- Inner end of a drone's folding arm; 1,200 a year.
- Datum: on the fold axis, which is z; x along the open arm. It folds 123° toward +y.
- Hinge seat: bush faces at z ±28.1. Two 16 mm shoulder bolts with M10 ends enter from outside, their shoulders at z ±23. A stop wall at y −28 ends at x 38.
- Cables and a hose, 8 mm at most, cross the axis into the tube.
- Arm tube: carbon fibre under an insulating glass ply, ground to 50 mm f9 outside, from x 28 outward, with an M5 cross bolt in a 6 mm nylon sleeve along z at x 70, seated at z ±26.5.
- Latch lever: 26 mm wide, pivot at (84, −42) on two M8 bolts, resting on y −28. M6 locking plunger at (98.7, −45.1).
- Peak load: 332 N upward at x 650, where upward is 23° off the fold axis; about 5.6 kN on each pivot and 2.4 kN from the latch.

The pivots, tube and latch must stay true to each other, so I mill them in one piece of 6061-T6.

Two ears, each 18 mm thick, stand 20 mm apart, and the cables run between them. Each bolt's shank sits 5 mm deep in a reamed 16 mm bore, so the thread takes no shear: 5.6 kN on 16 × 5 mm is 70 MPa. The ears' 16 mm radius lets the arm turn inside the seat.

Behind them a 56 mm square block meets the stop wall from x 25 to 38. The sleeve takes 78 mm of tube in a 50.1 mm bore, leaving a thin bond line, and the cross bolt backs up the epoxy. Its head and nut sit in flat-bottomed pockets.

Two lugs 8.4 mm thick stand 27.2 mm apart for the lever, and hold the M8 and M6 threads.

The model, in CadQuery:

```python
"""Arm root. Socket for the tube, with two ears for the pivot and two lugs for the latch lever."""

import math
import cadquery as cq

LEAD_IN = 0.3
BOND_GAP = 0.1
TUBE_D = 50
TUBE_START = 28
TUBE_BOLT_X, TUBE_BOLT_HALF, BOLT_SLEEVE_D = 70, 26.5, 6  # a nylon sleeve parts the bolt from the carbon and the leads
ROOT_HALF, ROOT_BLOCK, ROOT_END, EAR_R, EAR_T = 28, (25, 40), 106, 16, 18
ROOT_DUCT_D, ROOT_DUCT_END = 36, 24.5
LUG_GAP, LUG_HALF, LUG_REACH = 13.6, 22, 9
PIVOT_D = 16
PIVOT_PILOT = 5
PIVOT_THREAD = 10
LEVER_PIVOT = (84, -42)
CATCH = (
    LEVER_PIVOT[0] + 15 * math.cos(math.radians(-12)),
    LEVER_PIVOT[1] + 15 * math.sin(math.radians(-12)),
)
CATCH_THREAD = 6


def block(xs, ys, zs):
    """A box between the given limits."""
    (x0, x1), (y0, y1), (z0, z1) = xs, ys, zs
    return cq.Workplane("XY", origin=(x0, y0, z0)).box(x1 - x0, y1 - y0, z1 - z0, centered=False)


def drill(body, at, top, d, depth):
    """Cuts a hole with a lead-in from each side, down from z = top and up from z = -top. Threads are plain."""
    hole = (
        cq.Workplane("XZ", origin=(at[0], at[1], 0))
        .polyline([
            (0, top),
            (d / 2 + LEAD_IN, top),
            (d / 2, top - LEAD_IN),
            (d / 2, top - depth),
            (0, top - depth),
        ])
        .close()
        .revolve(360, (0, 0), (0, 1))
    )
    return body.cut(hole).cut(hole.mirror("XY"))


lug_y = LEVER_PIVOT[1] - LUG_REACH

root = (
    cq.Workplane("YZ", origin=(ROOT_BLOCK[0], 0, 0))
    .rect(2 * ROOT_HALF, 2 * ROOT_HALF)
    .extrude(ROOT_BLOCK[1] - ROOT_BLOCK[0])
    .edges("|X")
    .fillet(ROOT_HALF - LUG_HALF)
)

# The sleeve is round, with a flat-sided foot towards the lugs and a fillet where they meet
sleeve_r, foot_fillet = ROOT_HALF - 0.1, 11
fillet_y = -math.sqrt((sleeve_r + foot_fillet) ** 2 - (LUG_HALF + foot_fillet) ** 2)
share = sleeve_r / (sleeve_r + foot_fillet)
arc_y, arc_z = share * fillet_y, share * (LUG_HALF + foot_fillet)
sleeve = (
    cq.Workplane("YZ", origin=(ROOT_BLOCK[1], 0, 0))
    .moveTo(-ROOT_HALF, -LUG_HALF)
    .lineTo(-ROOT_HALF, LUG_HALF)
    .lineTo(fillet_y, LUG_HALF)
    .tangentArcPoint((arc_y, arc_z), relative=False)
    .threePointArc((sleeve_r, 0), (arc_y, -arc_z))
    .tangentArcPoint((fillet_y, -LUG_HALF), relative=False)
    .close()
    .extrude(ROOT_END - ROOT_BLOCK[1])
)

ears = (
    cq.Workplane("XY", origin=(0, 0, -ROOT_HALF))
    .moveTo(ROOT_BLOCK[0], -EAR_R)
    .lineTo(ROOT_BLOCK[0], EAR_R)
    .lineTo(0, EAR_R)
    .threePointArc((-EAR_R, 0), (0, -EAR_R))
    .close()
    .extrude(2 * ROOT_HALF)
)

lugs = (
    cq.Workplane("XY", origin=(0, 0, -LUG_HALF))
    .polyline([
        (ROOT_BLOCK[1], -ROOT_HALF),
        (ROOT_BLOCK[1], lug_y + 9),
        (60, lug_y),
        (ROOT_END, lug_y),
        (ROOT_END, -ROOT_HALF),
    ])
    .close()
    .extrude(2 * LUG_HALF)
)
for x, y, radius in ((ROOT_BLOCK[1], lug_y + 9, 4), (60, lug_y, 10), (ROOT_END, lug_y, 6)):
    lugs = lugs.edges("|Z").edges(cq.selectors.NearestToPointSelector((x, y, 0))).fillet(radius)

root = root.union(sleeve).union(ears).union(lugs)

# Gaps between the ears and between the lugs
root = root.cut(block((-EAR_R, ROOT_BLOCK[0]), (-EAR_R, EAR_R), (EAR_T - ROOT_HALF, ROOT_HALF - EAR_T)))
root = root.cut(block((0, ROOT_END), (lug_y, -ROOT_HALF), (-LUG_GAP, LUG_GAP)))

# Tube socket with a chamfered mouth, and the duct behind it
bore = TUBE_D + BOND_GAP
socket = (
    cq.Workplane("XY")
    .polyline([
        (ROOT_END, 0),
        (ROOT_END, bore / 2 + 0.5),
        (ROOT_END - 0.5, bore / 2),
        (TUBE_START, bore / 2),
        (TUBE_START, ROOT_DUCT_D / 2),
        (ROOT_DUCT_END, ROOT_DUCT_D / 2),
        (ROOT_DUCT_END, 0),
    ])
    .close()
    .revolve(360, (0, 0), (1, 0))
)
root = root.cut(socket)

# Pivot, lever and catch
root = drill(root, (0, 0), ROOT_HALF, PIVOT_D, PIVOT_PILOT)
root = drill(root, (0, 0), ROOT_HALF - PIVOT_PILOT, PIVOT_THREAD, EAR_T - PIVOT_PILOT)
root = drill(root, LEVER_PIVOT, LUG_HALF, 8, LUG_HALF - LUG_GAP)
root = drill(root, CATCH, LUG_HALF, CATCH_THREAD, LUG_HALF - LUG_GAP)

# Tube bolt, with a flat seat at each end
seat = (
    cq.Workplane("XY", origin=(TUBE_BOLT_X, 0, TUBE_BOLT_HALF))
    .circle(14 / 2)
    .extrude(ROOT_HALF - TUBE_BOLT_HALF)
)
bolt_hole = (
    cq.Workplane("XY", origin=(TUBE_BOLT_X, 0, -TUBE_BOLT_HALF))
    .circle((BOLT_SLEEVE_D + 0.1) / 2)
    .extrude(2 * TUBE_BOLT_HALF)
)
root = root.cut(seat).cut(seat.mirror("XY")).cut(bolt_hole)

result = root
```
